A clear dome covers the cameras on a mowing robot. Under it lie a sensor cover and then the lid, so there are two joints to seal against rain and hose jets. Both take the same seal.

- The dome's foot is an ellipse, 320 × 190 mm outside, with a 2.8 mm wall. A flange runs 11 mm outward from it.
- Eight screws stand 6.3 mm outside the dome's wall, up to about 115 mm apart. Each passes a round stop, 8.4 mm across, that holds both joints open by 2 mm.
- The flanges are thin plastic and mustn't bow between the screws.
- Nothing should show inside the dome's wall.
- Sun and frost; never opened in normal use.
- 40,000 a year.

With screws so far apart, the seal has to be soft. Solid rubber would bow the flanges, so I use closed-cell foam, which takes up uneven faces and doesn't soak up water. It's cut from sheet on a steel-rule die.

At 3 mm thick it is squeezed by a third in the 2 mm gap. The ring is about 810 mm round and 4.6 mm wide, or 3,700 mm². At some 0.1 MPa that makes 370 N, under 50 N for each screw.

The inner edge is an ellipse of 314.4 × 184.4 mm, flush with the dome's inside, so no foam shows. The outer edge, 323.6 × 193.6 mm, reaches 1.8 mm past the wall and just clears the round stops. The ring therefore lies wholly inside the screws and needs no holes, and no screw opens a path past it.

The model, in build123d:

```python
"""Dome gasket. Lies under the dome's wall, inside the screws"""

from build123d import *

DOME_WALL = 2.8
DOME_ROWS = [(176, -416.5, -96.5, 95), (187, -413.5, -98, 93.7), (200, -410, -100.5, 92), (225, -403, -106, 87), (245, -397, -116, 81), (265, -388, -138, 72), (282, -376, -163, 61),
             (296, -359, -190, 49), (306, -341, -216, 36), (313, -320, -243, 22), (316, -300, -265, 10), (317, -287, -278, 2.5)]
FOAM = 3
CUT = Mode.SUBTRACT
DOME_Z, DOME_FRONT, DOME_REAR, DOME_HALF = DOME_ROWS[0]
DOME_Y, DOME_LONG = (DOME_FRONT + DOME_REAR) / 2, (DOME_REAR - DOME_FRONT) / 2
DOME_SEAL_OUT = 1.8

with BuildPart() as gasket:
    with BuildSketch(), Locations((0, DOME_Y)):
        Ellipse(DOME_LONG + DOME_SEAL_OUT, DOME_HALF + DOME_SEAL_OUT, rotation=90)
        Ellipse(DOME_LONG - DOME_WALL, DOME_HALF - DOME_WALL, rotation=90, mode=CUT)
    extrude(amount=FOAM)

result = gasket.part
```
